A bench suction pump needs a removable rear panel that closes its cover and lets the cooling air out. From the bench under the case's centre (y back, z up, mm), the cover ends at y 85 in an opening about 335 wide, from z 62 to 309, with a lip 1.4 thick and 3 deep on its outside; the case ends at y 100, and below, the base's lip stands 2.8 high, 1.6 inside the outer face. Tapping screws, 4.2 mm, come up through posts that end at z 65, at x -120, 0 and 120 on y 90, and reach 13 mm further, while a steel flange, hung inside from the cover's top, offers M4 nuts at x ±110, y 82, z 286; a fan moves up to 50 m³/h, mains wiring lies behind the panel, and 1,500 are made a year.

The panel is a shallow pan in flame-retardant ABS, moulded toward the rear, with a slide under its lower edge for the rebate and the three screw bosses.

Two mouldings about 247 mm high can differ by 0.5 %, or 1.2 mm. The tongue that enters the cover therefore clears its lip by 1.2 mm. Its outer face then lies 2.6 mm inside the skin, and a 3 mm rim would leave it only 0.4 mm thick. I make the rim 3.7 mm, which leaves 1.1 mm, and keep the rear wall at 3 mm.

Two hollow bosses reach in to the steel flange. Each M4 head bears on a 3 mm floor at the boss's inner end, so a short screw is enough.

The panel stands on the base and the flange hangs from the cover's top, 243 mm above the seam, so the same 0.5 % parts hole and nut by up to 1.2 mm. A round 4.5 mm hole would give an M4 screw only 0.25 mm, and the screw could miss its nut. Each hole is therefore an upright slot 5 mm wide and 7 mm high, which gives the screw 1.5 mm up and down. The bore behind it is 10.5 mm wide at the floor, so that the 7.6 mm head can follow by 1.45 mm; the head bears on 1.3 mm at each side of the slot, and the boss keeps a wall of 1.8 mm.

Thirty-six slots of 46 x 4 mm open about 6,500 mm². At 50 m³/h the air leaves at 0.0139 / 0.0065 = 2.1 m/s.

CAD program (build123d, mm):

```python
"""Back."""

from functools import cache
from math import radians, sqrt, tan
from build123d import *

CASE_W, CASE_D, CORNER, WALL, DRAFT = 333, 200, 15, 3, 0.6
SEAM_Z = 62
SHOULDER_Z = 305
TOP_Z = 308
CROWN_W = 276
BOW, SCOOP_R, SCOOP_Z, BLEND_R, EDGE_R = 32, 96, 146, 30, 7
PANEL_Y, PANEL_Z = -97, 258  # a point on the cover's front panel, which slopes at 45 degrees
BACK_Y = CASE_D / 2 - CORNER  # the cover ends and the back begins here
LAP = 3
PLAY = 0.2
LAP_ROOM, BACK_RIM = 1.2, 3.7  # the back's tongue clears the cover's lip by what two mouldings of this height can differ
POST_XS, POST_Y, POST_Z, BOSS_H, PILOT = (-120, 0, 120), 90, SEAM_Z + LAP, 15, 3.4
SIDE_POST = (157.3, 72)  # screws of the cover alone, near its rear corners
POSTS = [*[Pos(x, s * POST_Y) * Rot(0, 0, 90 - 90 * s) for s in (-1, 1) for x in POST_XS], *[Pos(s * SIDE_POST[0], SIDE_POST[1]) * Rot(0, 0, -90 * s) for s in (-1, 1)]]
BACK_VENT_X = 90
BACK_VENT_Z = 190
BACKER_REAR = 82
BACKER_NUT_X = 110
BACKER_NUT_DOWN = 20
LEAN = tan(radians(DRAFT))
ALONG_Y = Rot(-90, 0, 0)
TOP = Pos(0, 0, TOP_Z) * Rot(DRAFT, 0, 0)
BACKER = TOP * Pos(0, 0, -WALL)
BACKER_NUTS = [Pos(x, BACKER_REAR, -BACKER_NUT_DOWN) * ALONG_Y for x in (-BACKER_NUT_X, BACKER_NUT_X)]


def cut(shape):
    add(shape, mode=Mode.SUBTRACT)


def outline(points):
    """A polygon; a third number rounds that corner."""
    turn = 1 if sum(a[0] * b[1] - a[1] * b[0] for a, b in zip(points, [*points[1:], points[0]])) > 0 else -1
    with BuildSketch() as sketch:
        Polygon(*[p[:2] for p in points[::turn]], align=None)
        for x, y, r in (p for p in points if len(p) == 3):
            fillet(sketch.vertices().sort_by_distance((x, y, 0))[0], r)
    return sketch.face()


def prism(points, z0, z1, plane=Plane.XY, taper=0):
    """An outline at z0, drawn to z1."""
    side = 1 if z1 > z0 else -1
    with BuildPart() as p:
        extrude(outline([(x, side * y, *r) for x, y, *r in points]), abs(z1 - z0), taper=taper)
    return plane.location * Pos(0, 0, z0) * Rot(90 - 90 * side, 0, 0) * p.part


def oblong(w, h, r=0, x=0, y=0):
    return [(x + i * w / 2, y + j * h / 2, r)[:3 if r else 2] for i, j in ((-1, -1), (1, -1), (1, 1), (-1, 1))]


def turned(points):
    """A closed outline of (diameter, z), revolved about z."""
    with BuildPart() as p:
        with BuildSketch(Plane.XZ):
            add(outline([(d / 2, *rest) for d, *rest in points]))
        revolve(axis=Axis.Z)
    return p.part


def spindle(points, bore=0, grooves=()):
    with BuildPart() as p:
        add(turned([(bore, points[0][1]), *points, (bore, points[-1][1])]))
        for d, z0, z1 in grooves:
            cut(rod(4 * d, z0, z1, bore=d))
    return p.part


def rod(d, z0, z1, end=None, bore=0):
    return turned([(bore, z0), (d, z0), (end or d, z1), (bore, z1)])


def plan(inset, bowed=False):
    """The case's outline from above."""
    front, rear = (CASE_W / 2 - CORNER + s * BACK_Y * LEAN for s in (-1, 1))
    with BuildSketch() as sketch:
        with BuildLine():
            Polyline((front, -BACK_Y), (rear, BACK_Y), (-rear, BACK_Y), (-front, -BACK_Y), close=not bowed)
            if bowed:
                ThreePointArc((-front, -BACK_Y), (0, -BACK_Y - BOW), (front, -BACK_Y))
        make_face()
        offset(amount=CORNER - inset)
    return sketch.sketch


@cache
def hood(inset):
    """The form of cover and back, inset from the outer skin."""
    def roof(z, r):
        panel = PANEL_Z - PANEL_Y - inset * sqrt(2)
        y = (z - inset - panel) / (1 - LEAN)
        return [(y, panel + y, r - inset), (-CASE_D, panel - CASE_D), (-CASE_D, 0), (CASE_D, 0)]

    with BuildPart() as crown:
        add(prism([(BACK_Y, TOP_Z - inset + BACK_Y * LEAN), *roof(TOP_Z, 2 * BLEND_R), (CASE_D, TOP_Z - inset - 60)], -CASE_W, CASE_W, Plane.YZ))
        ramp = [(CROWN_W / 2 + 18, -inset - 12), (CROWN_W / 2 + 18, -inset - 6), (CROWN_W / 2 - 6, 2 - inset)]
        add(TOP * prism([*ramp, *[(-x, z) for x, z in ramp[::-1]]], EDGE_R - CASE_D / 2, CASE_D, Plane.XZ), mode=Mode.INTERSECT)
    with BuildPart() as p:
        with BuildSketch(Plane.XY.offset(SEAM_Z - inset)):
            add(plan(inset, bowed=True))
        extrude(amount=TOP_Z)
        add(prism([*roof(SHOULDER_Z, BLEND_R), (CASE_D, SHOULDER_Z - inset + CASE_D * LEAN)], -CASE_W, CASE_W, Plane.YZ), mode=Mode.INTERSECT)
        walls = [f for f in p.faces() if abs(f.normal_at().Z) < 1e-3]
        fillet([e for f in walls for e in f.edges() if e.bounding_box().min.Z > SCOOP_Z], EDGE_R - inset)
        with BuildSketch(Plane.YZ):
            with Locations((-CASE_D / 2 - SCOOP_R, SCOOP_Z)):
                Circle(SCOOP_R + inset)
                Rectangle(2 * (SCOOP_R + inset), SCOOP_Z, align=(Align.CENTER, Align.MAX))
        extrude(amount=CASE_W, both=True, mode=Mode.SUBTRACT)
        add(crown.part)
    return p.part


def behind(y, z=0):
    return prism(oblong(2 * CASE_W, CASE_D, y=y + CASE_D / 2), z, 2 * TOP_Z)


@cache
def skin(rim=WALL):
    """Cover and back as one, with the rebate for the base's lip and the screw bosses; rim is the wall of top and sides."""
    hollow = hood(rim)
    brow = hollow.edges().sort_by(Axis.Y)[0]
    with BuildPart() as p:
        add(hood(0))
        cut(Pos(0, rim - WALL) * hollow.fillet(WALL, [brow]))
        cut(hood((WALL - PLAY) / 2) & prism(oblong(2 * CASE_W, 2 * CASE_D), 0, POST_Z))
        to_wall = CASE_D / 2 - WALL - POST_Y
        with Locations([at * Pos(0, 0, POST_Z) for at in POSTS]):
            add(prism([(-4.6, -4.7, 4), (4.6, -4.7, 4), (4.9, to_wall + 1), (-4.9, to_wall + 1)], BOSS_H, 0, taper=DRAFT))
            cut(rod(PILOT + 0.1, 0, BOSS_H, end=PILOT - 0.2))
            cut(prism(oblong(5.4, 3.2, y=to_wall - 1.4), 0, BOSS_H, taper=DRAFT))
    return p.part


with BuildPart() as p:
    add(skin(BACK_RIM) & behind(BACK_Y - LAP + PLAY))
    cut(behind(0) - behind(BACK_Y) - hood((WALL - PLAY) / 2 + LAP_ROOM))
    deep = CASE_D / 2 - BACKER_REAR
    with Locations([BACKER * at for at in BACKER_NUTS]):
        add(rod(14, 0, deep - 2, end=15))
        cut(spindle([(10.5, WALL), (11.5, deep + 1)]))
        cut(prism(oblong(5, 7, 2), 0, WALL))  # upright slot: the nuts hang from the cover's top, and can sit 1.2 higher or lower
    with BuildSketch(Plane.XZ.offset(-CASE_D / 2)):
        with Locations((-BACK_VENT_X, BACK_VENT_Z), (BACK_VENT_X, BACK_VENT_Z)), GridLocations(10, 56, 9, 2):
            SlotOverall(46, 4, rotation=90)
    extrude(amount=WALL, mode=Mode.SUBTRACT)

result = p.part
```
